A music movement's drum turns on this piece at its driven end, and a gear wheel runs loose on it. Positions are from its inner end.

- 0 to 7.3 mm: held fast in an acetal hub with a 1.96 mm bore. It is pressed through from the inner end until flush, and turns with the drum.
- 7.3 to 11.5 mm: a nylon wheel with a 2.1 mm bore slips on from the outer end and turns freely.
- 11.5 to 13 mm: rests in an open notch, 2.12 mm wide, in a plated zinc wall, and turns there with a little grease.
- Load: about 3 N across the axis, at the notch.
- Quantity: 500,000 a year, for indoor use.

The pin is cold headed from C10C steel, a quick process for a short plain shape.

It is 2 mm across and 13 mm long, which leaves 0.1 mm of play in the wheel and 0.12 mm in the notch. At the notch, 3 N acts about 5 mm from the hub. That makes 15 N mm and only 19 MPa, so soft steel is strong enough.

A knurl holds it in the acetal. It runs from 0.6 to 3.8 mm and stands 0.05 mm proud. At this end it enters the hub last, so it doesn't scrape the whole bore on its way in. The running length stays smooth.

Both ends have 0.2 mm chamfers. The outer one leads the pin into the hub and the wheel onto the pin.

The model, in CadQuery:

```python
"""Journal pin."""

import cadquery as cq

KNURL_RISE = 0.05
KNURL_L = 3.2  # the pin is knurled where the acetal hub grips it
PIN_D = 2
PIN_L = 13
PIN_CHAMFER = 0.2
PIN_KNURL = 3 * PIN_CHAMFER + KNURL_L / 2


def pin_profile():
    """The inner end lies on z = 0. The knurl is drawn plain, over its crests"""
    r, c, crest, start, end = PIN_D / 2, PIN_CHAMFER, PIN_D / 2 + KNURL_RISE, PIN_KNURL - KNURL_L / 2, PIN_KNURL + KNURL_L / 2
    return [(0, 0), (r - c, 0), (r, c), (r, start - c), (crest, start), (crest, end), (r, end + c), (r, PIN_L - c), (r - c, PIN_L), (0, PIN_L)]


result = cq.Workplane("XZ").polyline(pin_profile()).close().revolve(360, (0, 0, 0), (0, 1, 0))
```
